Oil must stay in a small fan's bearing, and dust out, for 30,000 hours. The opening to close is a round pocket in the back of a plastic frame: 10 mm across and 2 mm deep from the back face, widened to 10.6 mm at the mouth, with a 0.5 mm radius at the floor and an 8.4 mm well beyond it. The shaft's tip turns 3.5 mm in from the back face, a flat label will be stuck over the pocket, so nothing may stand out, and 200,000 a year are pushed in by hand.

The seal has to press on the pocket's wall for years in contact with oil, so it is moulded in NBR. A flat disc tight enough to seal would buckle as it goes in. Instead, only a narrow bead is oversize, 10.4 mm in a 10 mm pocket, on a body of 9.8 mm.

Ahead of the bead the nose tapers to 9 mm. It finds the pocket by itself and clears the radius at its floor. The plug is 1.8 mm thick, so when it seats on the floor its back lies 0.2 mm below the label.

A dish 0.6 mm deep faces the shaft, holds stray oil and leaves 2.1 mm to the turning tip. The mould parts at the plug's back, which keeps flash off the bead.

The part in OpenSCAD (millimetres):

```openscad
// Bearing plug. A tapered nose that seats on the pocket's floor, a sealing bead, and a dish for oil under the shaft's tip.
//
// z rises into the pocket from the plug's back, which lies 0.2 inside the frame's back face once the plug is seated.

$fn = 96;

pocket_d = 10;
plug_bead = 10.4;
plug_nose = 9;
plug_seal_t = 1.8;
plug_dish = [6, 0.6];

// Drawn at its free size; the pocket presses the bead in
body = pocket_d / 2 - 0.1;
dish = plug_dish[0];
deep = plug_dish[1];

rotate_extrude()
    polygon([
        [0, 0],
        [body, 0],
        [body, 0.3],
        [plug_bead / 2, 0.6],
        [plug_bead / 2, 1],
        [plug_nose / 2, plug_seal_t],
        [dish / 2 + deep, plug_seal_t],
        [dish / 2, plug_seal_t - deep],
        [0, plug_seal_t - deep],
    ]);
```
